A bridge over a robot's battery has to hold it down, against about 31 N upward in a hard landing, and carry two circuit boards on standoffs; 50 a year, in a dry hull. From the battery's middle at the height of the hull's ledge, M2.5 screws stand at x ±14, y ±42, the pack is 57 mm long (x), 68 wide and reaches z 33.2 with a 2 mm foam pad on top, and the boards' fixing holes are at x 26, -19, -31 and -55, y ±27. A motor fills the space beyond x 33.8, and the part goes in from above through an opening 93 mm wide, into which a screw lobe at x 0 reaches to y ±43.5.

This is a light load over a wide span, so I bend the tray from 1.2 mm sheet. With 31 N in the middle of 70 mm, bending is 31 x 70 / 4 = 543 N mm; on the 48 mm that the legs support, that is 47 MPa, well within 5052-H32, which also bends without cracking at a 1.2 mm inner radius.

The underside stands at z 34.6. That leaves 1.4 mm for the 2 mm pad and squeezes it by 30%, so the pack can't rattle. The legs pass 1 mm clear of its sides.

The top runs from x -60 to 31: it stops 2.8 mm short of the motor and reaches back under the second board. Eight 4.2 mm holes take clinched standoffs.

The feet end at y ±46, half a millimetre inside the opening, with a notch that passes the lobe. Their screw holes are slots, 4 mm long across the robot, because bends scatter.

The model, in CadQuery:

```python
"""Board tray. A bridge that holds the battery down and carries the boards; z = 0 under its top."""

import cadquery as cq

RIGHT, LEFT = -1, 1
CLEAR = {2: 2.4, 2.5: 2.9, 3: 3.4, 4: 4.5}  # ISO 273 clearance holes
HULL_R = 34
WALL = 2.5
SCREW_R = 28.5
BOSS_R = 3.2
LEDGE = BOSS_R - SCREW_R  # top of the thick floor
LOBE_Y = 43.5
PACK = (57, 68, 38)
PAD_GAP = 1.4
FLOOR = WALL - HULL_R
PACK_Z = FLOOR + PAD_GAP
TRAY_Z = PACK_Z + PACK[2] + PAD_GAP
TRAY_T, TRAY_R, TRAY_X, TRAY_Y, LEG_L, FOOT_Y = 1.2, 1.2, (-60, 31), 35, 48, 46
TRAY_TOP_Y, TRAY_CORNER = 33, 2
FOOT_SCREWS = [(x, y) for x in (-14, 14) for y in (-42, 42)]
FOOT_SLOT = 4
FOOT_NOTCH = (12, 2 * (FOOT_Y - LOBE_Y + 0.5))  # lets the feet pass the opening's middle lobes
STANDOFF_D = 4.2
BOARD_HOLE_Y = 27
BOARD_HOLE_IN = 5
DRIVE_BOARD_X, DRIVE_BOARD_L, CONTROL_BOARD_X, CONTROL_BOARD_L = 3.5, 55, -43, 34


def board_holes(length):
    return [(end * (length / 2 - BOARD_HOLE_IN), side * BOARD_HOLE_Y) for end in (-1, 1) for side in (RIGHT, LEFT)]


STANDOFFS = [(x0 + x, y) for x0, length in ((DRIVE_BOARD_X, DRIVE_BOARD_L), (CONTROL_BOARD_X, CONTROL_BOARD_L)) for x, y in board_holes(length)]
TRAY_H = TRAY_Z - LEDGE


def tray_top():
    """The flat top: narrower than the legs stand, so that their bends lie clear of its edges."""
    return (
        cq.Workplane("XY")
        .center(sum(TRAY_X) / 2, 0)
        .rect(TRAY_X[1] - TRAY_X[0], 2 * TRAY_TOP_Y)
        .extrude(TRAY_T)
        .edges("|Z")
        .fillet(TRAY_CORNER)
    )


bend = TRAY_R + TRAY_T  # outside radius of the bends
legs = (
    cq.Workplane("YZ")
    .moveTo(TRAY_TOP_Y - 1, 0)
    .lineTo(TRAY_Y - TRAY_R, 0)
    .tangentArcPoint((TRAY_Y, -TRAY_R), relative=False)
    .lineTo(TRAY_Y, bend - TRAY_H)
    .tangentArcPoint((TRAY_Y + bend, -TRAY_H), relative=False)
    .lineTo(FOOT_Y, -TRAY_H)
    .lineTo(FOOT_Y, TRAY_T - TRAY_H)
    .lineTo(TRAY_Y + bend, TRAY_T - TRAY_H)
    .tangentArcPoint((TRAY_Y + TRAY_T, bend - TRAY_H), relative=False)
    .lineTo(TRAY_Y + TRAY_T, -TRAY_R)
    .tangentArcPoint((TRAY_Y - TRAY_R, TRAY_T), relative=False)
    .lineTo(TRAY_TOP_Y - 1, TRAY_T)
    .close()
    .extrude(LEG_L / 2, both=True)
    .mirror("XZ", union=True)
)

standoff_holes = cq.Workplane("XY").pushPoints(STANDOFFS).circle(STANDOFF_D / 2).extrude(TRAY_T)

# slots take up the scatter of the bends
foot = cq.Workplane("XY", origin=(0, 0, -TRAY_H))
slots = foot.pushPoints(FOOT_SCREWS).slot2D(FOOT_SLOT, CLEAR[2.5], 90).extrude(TRAY_T)
notches = (
    cq.Workplane("XY", origin=(0, 0, -TRAY_H))
    .rarray(1, 2 * FOOT_Y, 1, 2)
    .rect(*FOOT_NOTCH)
    .extrude(TRAY_T)
    .edges("|Z")
    .fillet(TRAY_CORNER)
)

result = legs.union(tray_top()).cut(standoff_holes).cut(slots).cut(notches)
```
